- Job: top member of a wall cable trainer's steel frame; two cables run inside it.
- Datum: centre of the underside; x along the beam, y toward the wall.
- Two uprights, 50.8 × 101.6 mm, stand under it at x = ±336. With a 3.04 mm cover on each end it is 1,100 mm long.
- Pulleys of 80 × 20 mm at x = ±141, y = 10, axis 17 mm below the underside, between cheeks 22.5 mm apart. The cable's end is drawn down by hand on their inboard side.
- Each rail's top stands 10 mm into the beam at x = ±467: two plates, square-cornered in plan, 88 mm long and 32 mm over both.
- M6 rivet nuts (9 mm body, 12 mm countersunk head) at mid-height: front at x = 0 and ±336, back at ±336 and ±510.
- Load: 350 N down at each of x = ±141, ±213 and ±295.
- Indoors, wiped wet. 400 a year.

The beam has to be hollow for the cables and open underneath for the pulleys, so I use stock box tube, 101.6 × 50.8 × 3 mm in S355. It is as deep as the uprights.

Between the uprights the loads give 350 × (195 + 123 + 41) = 126 N·m, only about 10 MPa at a slotted section. Slots in the bottom wall are therefore affordable.

Each pulley slot is 136 × 22.5 mm. It leaves 7 mm beside the pulley outboard and 57 mm inboard, where fingers reach the cable's end. Each rail slot is 88.6 × 32.6 mm, 0.6 mm larger than the plates each way. The cutter leaves 3.5 mm corner radii, which the plates' square corners would foul, so a 7 mm relief hole is drilled at each corner.

The tube is sawn, drilled in a jig, milled, welded into the frame and powder-coated.

The part in CadQuery (millimetres):

```python
"""Top beam. The origin is the tube's centre, 25.4 mm above the centre of its underside."""

import cadquery as cq

SHEET = 3.04
PLATE = 4.76
INSERT_D = 9
INSERT_HEAD = 12
WIDTH = 1100
TUBE_D, TUBE_H, TUBE_R = 101.6, 50.8, 6
WALL = 3  # of all box tubes
BEAM_L = WIDTH - 2 * SHEET
UPRIGHT_X = 336
STRIP_OUT = 530
SLOT_R = 3.5  # corners of milled slots
PULLEY_D = 80
GAP = 22.5  # between the cheeks of every pulley; they are welded over a gauge, and spring the last tenths
CHEEK_R = 44
TONGUE_PLAY = 0.6
RAIL_X = 467
STACK_X = 141
STACK_Y = 10  # the pulleys at STACK_X stand this far toward the wall from the beam's middle
STRIP_SCREWS = [side * x for side in (-1, 1) for x in (UPRIGHT_X, STRIP_OUT - 20)]
PANEL_SCREWS = [-UPRIGHT_X, 0, UPRIGHT_X]
HAND_ROOM = 50  # beside a recessed pulley: the cable's end is drawn down there
RECESS_SLOTS = [(side * (STACK_X - HAND_ROOM / 2), STACK_Y, PULLEY_D + 6 + HAND_ROOM, GAP) for side in (-1, 1)]
TONGUE_SLOTS = [(side * RAIL_X, 0, 2 * CHEEK_R + TONGUE_PLAY, GAP + 2 * PLATE + TONGUE_PLAY) for side in (-1, 1)]
RELIEFS = [(x + u * (length / 2 - 2.5), v * width / 2)
           for x, _, length, width in TONGUE_SLOTS for u in (-1, 1) for v in (-1, 1)]  # for the square corners of the rails' plates


def box_tube(plane, w, h, r, length):
    outer = cq.Workplane(plane).rect(w, h).extrude(length / 2, both=True).edges("|X").fillet(r)
    inner = (
        cq.Workplane(plane)
        .rect(w - 2 * WALL, h - 2 * WALL)
        .extrude(length / 2, both=True)
        .edges("|X")
        .fillet(r - WALL)
    )
    return outer.cut(inner)


piece = box_tube("YZ", TUBE_D, TUBE_H, TUBE_R, BEAM_L)

underside = cq.Workplane("XY", origin=(0, 0, -TUBE_H / 2))
for x, y, length, width in RECESS_SLOTS + TONGUE_SLOTS:
    slot = underside.center(x, y).rect(length, width).extrude(WALL).edges("|Z").fillet(SLOT_R)
    piece = piece.cut(slot)

piece = (
    piece.copyWorkplane(cq.Workplane("XZ", origin=(0, -TUBE_D / 2, 0)))
    .pushPoints([(x, 0) for x in PANEL_SCREWS])
    .cskHole(INSERT_D, INSERT_HEAD, 90, depth=WALL)
    .copyWorkplane(cq.Workplane("ZX", origin=(0, TUBE_D / 2, 0)))
    .pushPoints([(0, x) for x in STRIP_SCREWS])
    .cskHole(INSERT_D, INSERT_HEAD, 90, depth=WALL)
)

reliefs = (
    cq.Workplane("XY", origin=(0, 0, -TUBE_H / 2))
    .pushPoints(RELIEFS)
    .circle(SLOT_R)
    .extrude(WALL)
)

result = piece.cut(reliefs)
```
